This is the lower body of a pool robot: it holds the filter and the water that the pump draws. Datum is the floor midway between the axles, y rearward, z up.

Chassis bosses with screw pilots meet it at (±62, -98, 116) and (±62, 2, 45). The upper shell rests on it at (±92, -124, 227.5), (±93, -62, 237) and (±72, 79, 260), each through a 4 mm hole; lifting pulls the front two with 90 N each. An inlet duct, 108 x 27 mm, crosses z 116 at y -66.5 and is fixed at x ±62. A round motor tower, 52.5 mm across, crosses z 109 at y 80. The tracks run under the flanks at x ±105 to ±145; their tops are at z 104 over the front axle, y -128, and at z 112 over the rear one, y 128. The hanging filter reaches down to z 60, y -17 to 22, x ±74.5. Water must run out when the machine is lifted, but not be drawn in there by the pump. Sun, chlorine, 40,000 a year.

One ASA moulding with 2.5 mm walls stands the sun and makes flanks, floor and filter room together.

The floor steps down into a sump at z 45. That leaves 12.5 mm under the filter and about 3 mm beside it, so water can leave the mesh on all sides. Six slots of 24 x 8 mm in the sump give 1,100 mm² for draining. Two 3.2 mm holes between them hold a rubber flap below, which the pump's suction pulls shut.

The six seats for the shell stand on tall towers. They are cored from below to 2 mm walls, since solid posts would sink and cool slowly, and a notch at the top of each lets trapped air out. Screws hold about 10 mm deep: 90 / (π x 3.5 x 10) = 0.8 MPa.

The duct's opening is 109 x 28 mm, with a screw boss at each end. The tower's hole is 53.6 mm, which leaves a gap of about 0.5 mm. Small slides form a fine line in each flank.

CAD program (CadQuery, mm):

```python
"""Tub. The lower moulding: flanks, the arch in the nose, and the sump in which the basket hangs. The pump draws from inside it."""

import math
import cadquery as cq

WALL = 2.5  # of the body mouldings
DRAFT, LEAST_DRAFT = 1.0, 0.55
SEAM, REVEAL, SHUT = 0.6, 1, 0.1  # a seam shows this wide and deep; the lip behind it shuts out the water
SIDES = (1, -1)
PILOT, CLEAR, BOSS = 2.8, 4.0, 7.4
NOSE = [(0, -172.3, 177, 0.0029, 0.0002), (30, -170.8, 177, 0.0028, 0.0002), (58, -167.8, 179, 0.0028, 0.0001), (90, -163.5, 184, 0.0029, 0),
        (130, -157.5, 186, 0.0029, 0)]
CORNER = [(72, -183, 186, 0.0049, 0), (102, -153.5, 186, 0.0048, 0), (128, -122, 186, 0.0047, 0)]  # the facet between nose and flank
FLANK = [
    (106.5, -180, 186, 0.0003, 0.0004, 215, 0, 0),
    (110.5, -150, 186, 0.0003, 0.0007, 216, 0, 0),
    (113.2, -125, 187, 0.0003, 0.0012, 218, 0.5, 0),
    (116.5, -95, 190, 0.0003, 0.0026, 221, 2, 0),
    (121, -50, 194, 0.0002, 0.0034, 226, 5, 0.3),
    (122.5, 0, 200, 0.0002, 0.0033, 232, 7, 2),
    (120.5, 50, 210, 0.0003, 0.0027, 241, 7, 2),
    (115, 90, 225, 0.0012, 0.0016, 252, 3, 5),
    (108.7, 121, 239, 0.0030, 0.0007, 260, 0.5, 12),
    (99, 144, 239, 0.0048, 0.0002, 262, 0, 14),
    (80, 157, 239, 0.0060, 0.0001, 262, 0, 5),
    (50, 162, 239, 0.0060, 0.0001, 262, 0, 0),
]
SKIN_LOW, SKIN_HIGH, SKIN_LEVELS, SKIN_DRAFT, CREASE_Z = 92, 292, 20, 0.035, 166
SHOULDER_RISE, SHOULDER_HOLLOW = 3, 0.65  # it is so much higher than deep, and hollow by this share
NOSE_SEAM_Z, ARCH_SEAM_Z, LEG_Z, TAIL_SEAM_Z = 187, 177, 117, 239
SIDE_SEAM = [(-130, NOSE_SEAM_Z), (-60, 193), (20, 203), (70, 216), (100, 230), (122, TAIL_SEAM_Z)]
LEG_SEAM = [(-143, LEG_Z, 5), (-135.5, NOSE_SEAM_Z + 8)]
ARCH = [(78, 100), (55.5, 171)]
ARCH_BACK = [(-106.6, 80), (-127.7, 205)]
BAR_CENTRE_Y, BAR_R = 164, 320
TUB_RECESS = [(95, 62, 111), (250, 58.4, 133.6)]
HOOD_TOP, HOOD_END = [(-176, 105.5), (-163, 107), (-150, 112.5), (-135, 117), (-118, 117.8)], -104
DUCT_FLOOR_Z, TAIL_FLOOR_Z = 116, 109
TUB_FLOOR = [(-46, DUCT_FLOOR_Z), (-41, 100), (35, 100), (42, TAIL_FLOOR_Z), (131, TAIL_FLOOR_Z), (139, 148), (163, 174)]
SUMP_Z, SUMP_HALF, SUMP = 45, 79.5, [(-46, 123), (-28, 45, 14), (28, 45, 14), (38, 123)]
TOWERS = [(92, -124, 227.5), (93, -62, 237), (72, 79, 260)]  # x, y, z where tub and top shell meet
TUNNELS = [(90, -122.5, 8.2), (91.5, -63, 7.6), (68.5, 79, 9.5)]  # x, y and radius at their feet
CREASE_LINE = [(-10, 158), (17, 160.2), (45, 165), (17, 162.4)]
ARCH_DENT, NOTCH = (62.5, -141, 5.3, 4.5, 162), (-102.5, -66, 13.5, 9, 153)  # x, y, radius at foot and top, z of the top; only the right flank has a notch
WHEEL_ARCH = [(-146, 110), (-124, 120), (-100, 128), (-76, 131), (-48, 127), (-15, 118), (30, 102)]  # the flank's lower edge behind the front wheel
WHEEL_ARCH_X, WHEEL_ARCH_SLOPE = 100, 30  # there it has that outline; its roof falls toward the middle
STEP = [(45, 98), (92, 131, 2), (170, 131), (170, 98)]  # the rebate in the flank, over the rear wheel
STEP_AT, STEP_LEAN = (87, 95, 131), (1, 0.06, -0.3)
TUB_SCREWS = [(62, -98, DUCT_FLOOR_Z), (62, 2, SUMP_Z)]
DRAIN_PLUG_X = 25
PLUG_HOLE = 3.2
DRAIN_SLOTS, DRAIN_SLOT = [(x, y) for x in (-30, 0, 30) for y in (-10, 10)], (24, 8)
TUNNEL_TOP, TUNNEL_VENT = 12.5, 2.5
FUNNEL_Z = 46
DUCT_LEAN = 15
DUCT_Y = -47.5
DUCT_HALF = 52
DUCT_SCREW_X = 62
PUMP_Y = 80


def mirrored(half):
    """A whole outline from its +x half."""
    return [*half, *((-p[0], *p[1:]) for p in reversed(half))]


def corners(points):
    return [q for p in points for q in (p if isinstance(p, list) else [p])]


def outline(points):
    """A closed wire through corners, rounded where they give a radius; a list among them is a smooth run."""
    flat, pieces, k = corners(points), [], 0  # each piece is an edge, or a corner
    for p in points:
        if isinstance(p, list):
            pieces.append(cq.Edge.makeSpline([cq.Vector(*q) for q in p]))
        elif len(p) == 3:
            at = cq.Vector(*p[:2])
            a, b = ((cq.Vector(*flat[i % len(flat)][:2]) - at).normalized() for i in (k - 1, k + 1))
            half = a.getAngle(b) / 2
            reach = p[2] / math.tan(half)
            middle = at + (a + b).normalized() * (p[2] / math.sin(half) - p[2])
            pieces.append(cq.Edge.makeThreePointArc(at + a * reach, middle, at + b * reach))
        else:
            pieces.append(cq.Vector(*p))
        k += len(p) if isinstance(p, list) else 1
    edges = []
    for this, following in zip(pieces, pieces[1:] + pieces[:1]):
        end = this if isinstance(this, cq.Vector) else this.endPoint()
        start = following if isinstance(following, cq.Vector) else following.startPoint()
        if isinstance(this, cq.Edge):
            edges.append(this)
        if (end - start).Length > 1e-6:
            edges.append(cq.Edge.makeLine(end, start))
    return cq.Wire.assembleEdges(edges)


def inset(points, by):
    """The outline moved inward."""
    flat = [cq.Vector(*p[:2]) for p in corners(points)]
    sense = math.copysign(1, sum(a.cross(b).z for a, b in zip(flat, flat[1:] + flat[:1])))
    moved = []
    for k, p in enumerate(corners(points)):
        a, b = (flat[k] - flat[k - 1]).normalized(), (flat[(k + 1) % len(flat)] - flat[k]).normalized()
        at = flat[k] + cq.Vector(-a.y - b.y, a.x + b.x) * (sense * by / (1 + a.dot(b)))
        moved.append((at.x, at.y, *(max(r - by * math.copysign(1, a.cross(b).z * sense), 0.4) for r in p[2:])))
    moved = iter(moved)
    return [[next(moved) for _ in p] if isinstance(p, list) else next(moved) for p in points]


def drawn(points, plane, offset=0):
    """The outline as a wire on the named plane."""
    return outline(points).moved(cq.Location(cq.Workplane(plane).workplane(offset=offset).plane))


def prism(points, plane, start, end, draft=0):
    """The outline, drawn at start along the plane's normal and run on to end; draft narrows it toward end."""
    if draft:
        return stacked([(start, points), (end, inset(points, abs(end - start) * math.tan(math.radians(draft))))], plane=plane)
    face = cq.Face.makeFromWires(drawn(points, plane, start))
    return cq.Solid.extrudeLinear(face, cq.Plane.named(plane).zDir * (end - start))


def across(points, x0=-150, x1=150, draft=0):
    return prism(points, "YZ", x0, x1, draft)


def along(points, y0, y1, draft=0):
    return prism(points, "XZ", -y0, -y1, draft)


def upright(points, z0, z1, draft=0):
    return prism(points, "XY", z0, z1, draft)


def stacked(levels, ruled=True, plane="XY"):
    """A loft through (height, outline) levels."""
    return cq.Solid.makeLoft([drawn(points, plane, z) for z, points in levels], ruled)


def block(x0, x1, y0, y1, z0, z1):
    return cq.Solid.makeBox(x1 - x0, y1 - y0, z1 - z0, cq.Vector(x0, y0, z0))


def rectangle(x0, x1, y0, y1, *radius):
    return [(x0, y0, *radius), (x1, y0, *radius), (x1, y1, *radius), (x0, y1, *radius)]


def centred(x, y, wide, long, *radius):
    return rectangle(x - wide / 2, x + wide / 2, y - long / 2, y + long / 2, *radius)


def turned(profile, angle=360):
    """A (radius, z) outline revolved about the upright axis."""
    return cq.Solid.revolve(cq.Face.makeFromWires(drawn(profile, "XZ")), angle, cq.Vector(0, 0, 0), cq.Vector(0, 0, 1))


def rod(start, end, d, draft=0):
    """A round bar, d across at its start; draft narrows it toward its end."""
    start = cq.Vector(*start)
    way = cq.Vector(*end) - start
    if not draft:
        return cq.Solid.makeCylinder(d / 2, way.Length, start, way)
    return cq.Solid.makeCone(d / 2, d / 2 - way.Length * math.tan(math.radians(draft)), way.Length, start, way)


def post(x, y, z0, z1, d, draft=0):
    return rod((x, y, z0), (x, y, z1), d, draft)


def pilot(mouth, end):
    """The moulded hole for a thread-forming screw."""
    return rod(mouth, end, PILOT, LEAST_DRAFT)


def group(shapes):
    """Several shapes on one workplane."""
    return cq.Workplane().newObject(list(shapes))


def pair(shape):
    """The shape and its twin on the other side of the robot."""
    return [shape, shape.mirror("YZ")]


def both(points):
    return [(side * p[0], *p[1:]) for p in points for side in SIDES]


def ease(u):
    u = min(max(u, 0), 1)
    return u * u * (3 - 2 * u)


def duct_y(z):
    return DUCT_Y - (z - FUNNEL_Z) * math.tan(math.radians(DUCT_LEAN))


def skin_point(stations, k, z, t, up=0):
    """The skin at station k and height z; up is the share of the way over the shoulder."""
    x, y, wide, lean, tuck, _, shoulder, crease = (*stations[k], 0, 0, 0)[:8]
    before, at, after = (cq.Vector(*stations[min(max(i, 0), len(stations) - 1)][:2]) for i in (k - 1, k, k + 1))
    way = cq.Vector(0, 0, 0)
    for step in (at - before, after - at):
        way = way + step * (1 / max(step.Length, 1))
    h = z - wide
    bend = lean if h > 0 else tuck
    depth = SKIN_DRAFT * abs(h) + bend * h * h + shoulder * up * (1 + SHOULDER_HOLLOW * (1 - up)) + crease * ease((CREASE_Z - z) / (12 + 3.5 * crease))
    return cq.Vector(x, y, z) + cq.Vector(-way.y, way.x).normalized() * (depth + t * math.hypot(1, 2 * bend * h))


def skin_line(stations, heights, t, up=0):
    """A curve along the skin, at each station's height."""
    run = [0.0]
    for a, b in zip(stations, stations[1:]):
        run.append(run[-1] + math.dist(a[:2], b[:2]))
    return cq.Edge.makeSpline([skin_point(stations, k, z, t, up) for k, z in enumerate(heights)], parameters=run)


def level(k, wide, top, knee):
    """The height of level k between the skin's foot and top; level knee lies on the widest line."""
    n = SKIN_LEVELS
    return SKIN_LOW * (k - knee) * (k - n) / (knee * n) + wide * k * (k - n) / (knee * (knee - n)) + top * k * (k - knee) / (n * (n - knee))


def flanks(t):
    """Both flanks and the tail, lofted in three bands: up to the shoulder, over it, and above it."""
    def section(heights, up):
        left = skin_line(FLANK, heights, t, up)
        right = left.mirror("YZ")
        return cq.Wire.assembleEdges([
            left,
            cq.Edge.makeLine(left.endPoint(), right.endPoint()),
            right,
            cq.Edge.makeLine(right.startPoint(), left.startPoint()),
        ])

    def blend(low, high, u):
        return [a + (b - a) * u for a, b in zip(low, high)]

    feet = [row[5] - 0.3 * t for row in FLANK]
    heads = [foot + row[6] + SHOULDER_RISE for foot, row in zip(feet, FLANK)]
    belly = [section([level(k, row[2], foot, 15) for row, foot in zip(FLANK, feet)], 0) for k in range(SKIN_LEVELS + 1)]
    shoulder = [section(blend(feet, heads, k / 2), k / 2) for k in range(3)]
    band = [section(blend(heads, [SKIN_HIGH] * len(FLANK), k / 3), 1) for k in range(4)]
    faces = [cq.Face.makeFromWires(belly[0])]
    for sections in (belly, shoulder, band):
        faces += cq.Workplane(obj=cq.Solid.makeLoft(sections)).faces("not %PLANE").vals()
    faces.append(cq.Face.makeFromWires(band[-1]))
    return cq.Solid.makeSolid(cq.Shell.makeShell(faces)).fix()


def ahead_of(stations, t):
    """What lies ahead of the nose, or of a corner."""
    sections = []
    for k in range(SKIN_LEVELS + 1):
        line = skin_line(stations, [level(k, row[2], SKIN_HIGH + 2, 9) - 1 for row in stations], t)
        start, end = line.startPoint(), line.endPoint()
        far = [cq.Vector(p.x, -210, p.z) for p in (end, start)]
        sections.append(cq.Wire.assembleEdges([line, *(cq.Edge.makeLine(a, b) for a, b in zip([end, *far], [*far, start]))]))
    return cq.Solid.makeLoft(sections)


def hull(t):
    """The flanks, cut off by the nose."""
    return cq.Workplane(obj=flanks(t)).cut(ahead_of([(-x, *row) for x, *row in NOSE[:0:-1]] + NOSE, t))


def skin(t):
    """Each corner of the hull is cut off by a facet."""
    body = hull(t)
    for corner in pair(ahead_of(CORNER, t)):
        body = body.cut(corner)
    return body


def arch_half(z):
    (x0, z0), (x1, z1) = ARCH
    return x0 + (x1 - x0) * (z - z0) / (z1 - z0)


def arch(t, top, y0=-190, y1=-100):
    """The trapezoid of the arch in the nose, up to that height."""
    return along(mirrored([(arch_half(90) + 1.05 * t, 90), (arch_half(top) + 1.05 * t, top)]), y0, y1)


def grip_bar(t):
    """The carrying bar across the nose: its lower half."""
    profile = [(BAR_R - 0.4, 205), (BAR_R + 0.4, ARCH[1][1], 6), (BAR_R + 30, ARCH[1][1]), (BAR_R + 30, 205)]
    return turned(inset(profile, t), 40).moved(cq.Location(cq.Vector(0, BAR_CENTRE_Y, 0), cq.Vector(0, 0, 1), -110))


def tail_recess(t, levels):
    return stacked([(z, mirrored([(half + t, y - t, 10 + t), (half + t + 3, 190)])) for z, half, y in levels])


def under_seam(rise):
    """All that lies under the seam between tub and top shell, raised by rise."""
    line = [(y, z + rise) for y, z in SIDE_SEAM]
    return across([(-200, 20), (-200, line[0][1]), line, (200, line[-1][1]), (200, 20)])


def legs(grow):
    """Where the top shell reaches down the nose on each side of the arch."""
    room = across(inset([(-195, LEG_Z), *LEG_SEAM, (-195, LEG_SEAM[1][1])], -grow), -140, 140)
    return cq.Workplane(obj=room).cut(arch(WALL + 0.6 - grow, ARCH_SEAM_Z - grow, -199))


def dent(sizes, t):
    x, y, foot, r, top = sizes
    return turned([(0, 90), (foot + t, 90), (r + t, top + t, 0.85 * r + t), (0, top + t)]).translate(cq.Vector(x, y, 0))


def arch_dents(t):
    return pair(dent(ARCH_DENT, t))


def wheel_arches(t):
    """Under each flank, behind the front wheel."""
    way = cq.Vector(1, 0, math.tan(math.radians(WHEEL_ARCH_SLOPE)))
    edge = inset([WHEEL_ARCH, (WHEEL_ARCH[-1][0], 80), (WHEEL_ARCH[0][0], 80)], -t * way.Length)
    face = cq.Face.makeFromWires(drawn(edge, "YZ", WHEEL_ARCH_X))
    return pair(cq.Solid.extrudeLinear(face, way * 60).translate(way * -40))


def steps(t):
    """At the foot of each flank, over the rear wheel."""
    outside = cq.Workplane(cq.Plane(origin=STEP_AT, normal=STEP_LEAN)).workplane(offset=-t).rect(400, 400).extrude(200)
    return pair(across(inset(STEP, -t), 60, 130).intersect(outside.val()))


def tub_body(t):
    floor = [[(y, z + 0.3) for y, z in HOOD_TOP] + [(HOOD_END, DUCT_FLOOR_Z)], *TUB_FLOOR, (175, 280), (-185, 280), (-185, HOOD_TOP[0][1])]
    sump = cq.Workplane(obj=across(inset(SUMP, t))).intersect(
        upright(rectangle(t - SUMP_HALF, SUMP_HALF - t, -60, 60, 10), SUMP_Z - 1, 125, -2))
    recess = (
        cq.Workplane(obj=arch(t, 200))
        .intersect(across(inset([(-200, 80), *ARCH_BACK, (-200, 205)], -t)))
        .cut(grip_bar(t))
    )
    return (
        skin(t)
        .intersect(across(inset(floor, t)))
        .cut(group([*wheel_arches(t), *steps(t)]))
        .union(sump)
        .cut(recess)
        .cut(group([*arch_dents(t), dent(NOTCH, t)]))
        .cut(tail_recess(t, TUB_RECESS))
    )


def tunnels(t):
    """Hollow towers that carry the top shell, cored from below."""
    def circle(x, y, z, r):
        return cq.Workplane(cq.Plane((x, y, z), (-x, 0, 0), (0, 0, 1))).circle(r + t).val()

    return [cq.Solid.makeLoft([circle(u, v, 90, r), circle(x, y, z - TUNNEL_TOP + t, 4.2)], True)
            for (x, y, z), (u, v, r) in zip(both(TOWERS), both(TUNNELS))]


def tunnel_vents():
    """A notch in the top of each tunnel, which lets its air out."""
    def notch(x, y, z):
        return upright(rectangle(x - 8, x - 4, y - TUNNEL_VENT / 2, y + TUNNEL_VENT / 2), z - TUNNEL_VENT, z + 3, -DRAFT)

    return [twin for x, y, z in TOWERS for twin in pair(notch(x, y, z - TUNNEL_TOP))]


def crease_lines():
    """The narrow groove in the crease of each flank."""
    (y0, z0), low, (y1, z1), high = CREASE_LINE
    return pair(across([(y0, z0 - 0.5), low, (y1, z1 - 0.5), (y1, z1 + 0.5), high, (y0, z0 + 0.5)], 100, 140))


def tub_room(gap):
    """What the top shell leaves to the tub, less a gap."""
    beside_arch = legs(gap).cut(arch(WALL + 0.2, 200, -160)).cut(group(arch_dents(WALL + 0.3)))
    return (
        cq.Workplane(obj=under_seam(-gap))
        .union(group(post(x, y, 170, z, 22) for x, y, z in both(TOWERS)))
        .cut(beside_arch)
    )


seams = (
    cq.Workplane(obj=block(-130, 130, -190, 190, 100, 285))
    .cut(tub_room(SEAM))
    .union(group(crease_lines()))
    .cut(tub_body(REVEAL))
)
tub = (
    tub_body(0)
    .intersect(tub_room(SHUT))
    .cut(seams)
    .cut(tub_body(WALL).cut(group(tunnels(2))))
    .union(group(post(x, y, z, z - 11.5, BOSS, -DRAFT) for x, y, z in both(TOWERS)))
    .cut(group([*tunnels(0), *tunnel_vents(), *(pilot((x, y, z + 0.5), (x, y, z - 11.2)) for x, y, z in both(TOWERS))]))
)

# openings and bosses for duct, pump tower and drain
y = duct_y(DUCT_FLOOR_Z + 1)
tub = tub.union(group([post(x, y, DUCT_FLOOR_Z + 1, DUCT_FLOOR_Z - 10.3, BOSS, DRAFT) for x in (DUCT_SCREW_X, -DUCT_SCREW_X)]))
tub = tub.cut(group([
    upright(rectangle(-DUCT_HALF - 2.6, DUCT_HALF + 2.6, y - 14.2, y + 14.2, 5), DUCT_FLOOR_Z - 1, DUCT_FLOOR_Z + 4),
    post(0, PUMP_Y, TAIL_FLOOR_Z - 1, TAIL_FLOOR_Z + 4, 53.6),
    *(pilot((x, y, DUCT_FLOOR_Z + 3), (x, y, DUCT_FLOOR_Z - 8.6)) for x in (DUCT_SCREW_X, -DUCT_SCREW_X)),
    *(post(x, v, z - 1, z + 4, CLEAR) for x, v, z in both(TUB_SCREWS)),
    *(post(x, 0, SUMP_Z - 1, SUMP_Z + 4, PLUG_HOLE) for x in (DRAIN_PLUG_X, -DRAIN_PLUG_X)),
    *(upright(centred(*at, *DRAIN_SLOT, 3), SUMP_Z - 1, SUMP_Z + 4) for at in DRAIN_SLOTS),
]))

result = tub
```
